- The hand-held cover of a workshop roughness tester, 1,500 a year; oily hands.
- Datum: front x = 0, probe centre y = 0, work z = 0 (mm).
- Closes on a 1.5 thick flange, top z 5, outline 140 x 54 with the +y side bulging 4. Tapping screws 2.9 x 9.5 come from below at x 39 and 101, y ±18.
- Front: a 9.5 tube, axis z 5.4, slides through and rises up to 1.34.
- Top at z 47: a 0.3 film covers x 6.8 to 133.2 from y -21.5 to 18.5, where its edge bulges 4 too. Under it lies a 53 x 32 x 1 pane centred on x 70, y 0, and eight 3.5 key stems at x 17.5, 32, 108, 122.5, y 0.5 and -10.5.
- Display board underside z 39.45, thickness 1.6, screws 2.2 at x 24.75 and 115.25, y -5 and 12.
- +y side: sockets at x 16 and 28.5, z 30, their faces at y 20.6 and 21.2; trimmers at x 15, z 12.5 and 20.5.
- Rear: a leg bracket on a vertical face at x 140.5, M3 screws at y -11 and 9, z 28.5, carrying 10 N.

A closed cover with this many openings suits moulding, and 1,500 a year can carry the tool. ABS takes the handling. Walls are 2 mm with 1° draft, pulled upwards; one slide forms the side holes and another the rear seat.

The four screw posts would be thick lumps and sink, so they are cored from above with 3.8 mm wells. That leaves 2.5 mm between each well and the 9.5 mm deep pilot hole. The film hides the wells.

The top has a 0.3 mm recess, so the film lies flush, and a 1 mm rebate for the pane. Each key gets a 9 x 7 mm hole.

A drafted rear wall would tilt the leg, so a 32 x 28 mm pad gives the bracket an upright face, with 4 mm holes for threaded inserts. The front notch is 12 mm wide and 11.5 mm high above the work. The lifted tube's top comes to 5.4 + 4.75 + 1.34 = 11.49 mm, and the 0.01 mm left is less than a moulding holds, so the notch may cut the lift short. It must be 0.5 mm higher, with `CHANNEL_Z` at 6.

CAD program (CadQuery, mm):

```python
"""Shell."""

import cadquery as cq
from math import cos, radians, sin, sqrt, tan

LENGTH, WIDTH, HEIGHT, WALL, CORNER, EDGE, DRAFT = 140, 54, 47, 2, 3.5, 3.2, 1
MID_X = LENGTH / 2
RIM_Z = 5
BULGE, BULGE_X, BULGE_BLEND = 4, 24, 60
WAIST, WAIST_Z = 3.5, (15, 32)
JACK_XS, JACK_Z, JACK_WELL = (16, 28.5), 30, 8.5
JACK_HS = (9, 9.6)
JACK_COLLAR = 11.3
TRIMMERS, TRIMMER_HOLE = [(15, z) for z in (20.5, 12.5)], 3
POSTS = [(MID_X + x, y) for x in (-31, 31) for y in (-18, 18)]
POST_D, POST_DRAFT, WELL_D, WELL_Z = 5.8, 0.6, 3.8, 17
FILM = 0.3
OVERLAY_X, OVERLAY_Y, OVERLAY_R = 6.8, (-21.5, 18.5), 2.5
KEYS = [(MID_X + x, y) for x in (-52.5, -38, 38, 52.5) for y in (0.5, -10.5)]
WINDOW_AT = (MID_X, 0)
WINDOW = (48, 27)
KEY_HOLE = (9, 7, 1)
EMBOSS = 0.6
KEY_GAP = 0.25
PANE = (53, 32)
PANE_T = 1
PCB = 1.6
SWITCH_H = 6
PANE_LEDGE = 1.2
DISPLAY_Z = HEIGHT - FILM + EMBOSS - KEY_GAP - SWITCH_H - PCB
DISPLAY_SCREWS = [(MID_X + x, y) for x in (-45.25, 45.25) for y in (-5, 12)]
CHANNEL_R = 6
CHANNEL_Z = 5.5
DECK_Y = 10
BRACKET_AT = (145, -1, 10.5)
BRACKET = (9, 42, 33.5)
BRACKET_SCREWS = [(y, 18) for y in (-10, 10)]
INSERT = (4, 3)
PAD = (32, 28)


def level(z):
    """A horizontal workplane at a height."""
    return cq.Workplane("XY", origin=(0, 0, z))


def plan(x0, y0, y1, z=0):
    """A rectangle whose far side bulges."""
    x1 = LENGTH - x0
    bulge_r = ((MID_X - BULGE_X) ** 2 + BULGE**2) / (2 * BULGE)
    # The blends run from the straight side to the bulge
    span = bulge_r + BULGE_BLEND
    start = sqrt(span**2 - (span - BULGE) ** 2)
    end, rise = start * bulge_r / span, BULGE * BULGE_BLEND / span
    return (
        level(z)
        .moveTo(x0, y0)
        .lineTo(x1, y0)
        .lineTo(x1, y1)
        .lineTo(MID_X + start, y1)
        .tangentArcPoint((MID_X + end, y1 + rise), relative=False)
        .threePointArc((MID_X, y1 + BULGE), (MID_X - end, y1 + rise))
        .tangentArcPoint((MID_X - start, y1), relative=False)
        .lineTo(x0, y1)
        .close()
    )


def hull(inset):
    """The shell's drafted outer form or, with an inset, the room in it."""
    side = [
        (WIDTH / 2 - inset - (z - RIM_Z) * tan(radians(DRAFT)) - WAIST * (z > WAIST_Z[0]), z)
        for z in (0, *WAIST_Z, HEIGHT + 1)
    ]
    lean = (-sin(radians(DRAFT)), cos(radians(DRAFT)))
    flank = (
        cq.Workplane("YZ")
        .moveTo(*side[0])
        .lineTo(*side[1])
        .spline([side[2]], tangents=[lean, lean], includeCurrent=True)
        .lineTo(*side[3])
    )
    waisted = plan(-1, -WIDTH, side[0][0]).sweep(flank, normal=(0, 0, 1), transition="transformed")
    return (
        level(RIM_Z)
        .center(MID_X, BULGE)
        .rect(LENGTH - 2 * inset, WIDTH + 2 * BULGE - 2 * inset)
        .extrude(HEIGHT - RIM_Z - inset, taper=DRAFT)
        .intersect(waisted)
        .edges()
        .filter(lambda e: e.BoundingBox().zlen > 1 and abs(e.Center().x - MID_X) > MID_X - 5)
        .fillet(CORNER - inset)
        .faces(">Z")
        .edges()
        .fillet(EDGE - inset)
    )


ribs = (
    level(WELL_Z)
    .pushPoints([(x, 1.4 * y) for x, y in POSTS])
    .rect(1.2, 10)
    .extrude(HEIGHT, taper=-POST_DRAFT)
)
posts = level(RIM_Z).pushPoints(POSTS).circle(POST_D / 2).extrude(HEIGHT, taper=-POST_DRAFT)
display_posts = level(DISPLAY_Z + PCB).pushPoints(DISPLAY_SCREWS).circle(2.3).extrude(6, taper=-DRAFT)
shell = ribs.union(posts).union(display_posts)

# Collars close the wells round the sockets; a pad carries the pane
for x, high in zip(JACK_XS, JACK_HS):
    collar = (
        cq.Workplane("XZ", origin=(x, DECK_Y + PCB + high + 0.35, JACK_Z))
        .transformed(rotate=(POST_DRAFT, 0, 0))
        .center(0, JACK_COLLAR)
        .slot2D(3 * JACK_COLLAR, JACK_COLLAR, 90)
        .extrude(-10)
    )
    shell = shell.union(collar)
pane_pad = (
    level(HEIGHT - FILM - PANE_T - PANE_LEDGE)
    .center(*WINDOW_AT)
    .box(PANE[0] + WALL, PANE[1] + WALL, WALL, centered=(True, True, False))
)
shell = shell.union(pane_pad).intersect(hull(WALL / 2))
shell = shell.union(hull(0).cut(hull(WALL)))

# Upright seat for the leg bracket
seat = (
    cq.Workplane("XY", origin=BRACKET_AT)
    .box(2, *PAD)
    .translate((-BRACKET[0] / 2 - 1, 0, BRACKET_SCREWS[0][1]))
)
inserts = (
    cq.Workplane("YZ", origin=BRACKET_AT)
    .pushPoints(BRACKET_SCREWS)
    .circle(INSERT[0] / 2)
    .extrude(-10)
)
shell = shell.union(seat).cut(inserts)

# Overlay recess, pane rebate, window and key holes
recess = (
    plan(OVERLAY_X - 0.2, OVERLAY_Y[0] - 0.2, OVERLAY_Y[1] + 0.2, HEIGHT)
    .extrude(-FILM)
    .edges("|Z and (<X or >X)")
    .fillet(OVERLAY_R + 0.2)
)
rebate = (
    level(HEIGHT)
    .center(*WINDOW_AT)
    .rect(PANE[0] + 0.6, PANE[1] + 0.6)
    .extrude(-FILM - PANE_T)
    .edges("|Z")
    .fillet(1)
)
window = (
    level(HEIGHT)
    .center(*WINDOW_AT)
    .rect(WINDOW[0] + 0.5, WINDOW[1] + 0.5)
    .extrude(-WALL - PANE_LEDGE)
    .edges("|Z")
    .fillet(0.5)
)
key_holes = (
    level(HEIGHT)
    .pushPoints(KEYS)
    .rect(*KEY_HOLE[:2])
    .extrude(-WALL - PANE_LEDGE)
    .edges("|Z")
    .fillet(KEY_HOLE[2])
)
shell = shell.cut(recess).cut(rebate).cut(window).cut(key_holes)

# The posts are cored from above; pilot holes for tapping screws
wells = level(HEIGHT).pushPoints(POSTS).circle(WELL_D / 2).extrude(WELL_Z - HEIGHT, taper=POST_DRAFT)
post_pilots = level(RIM_Z).pushPoints(POSTS).circle(2.3 / 2).extrude(9.5)
display_pilots = level(DISPLAY_Z).pushPoints(DISPLAY_SCREWS).circle(1.75 / 2).extrude(10)
shell = shell.cut(wells).cut(post_pilots).cut(display_pilots)

# Socket wells, trimmer holes and pickup notch
back = cq.Workplane("XZ", origin=(0, WIDTH / 2, 0))
jack_wells = back.pushPoints([(x, JACK_Z) for x in JACK_XS]).circle(JACK_WELL / 2).extrude(10)
shell = shell.cut(jack_wells)
trimmer_holes = (
    cq.Workplane("XZ", origin=(0, WIDTH / 2, 0))
    .pushPoints(TRIMMERS)
    .circle(TRIMMER_HOLE / 2)
    .extrude(10)
)
notch = (
    cq.Workplane("YZ", origin=(-1, 0, 0))
    .moveTo(-CHANNEL_R, CHANNEL_Z)
    .lineTo(-CHANNEL_R, 0)
    .lineTo(CHANNEL_R, 0)
    .lineTo(CHANNEL_R, CHANNEL_Z)
    .threePointArc((0, CHANNEL_Z + CHANNEL_R), (-CHANNEL_R, CHANNEL_Z))
    .close()
    .extrude(5)
)
shell = shell.cut(trimmer_holes).cut(notch)

result = shell
```
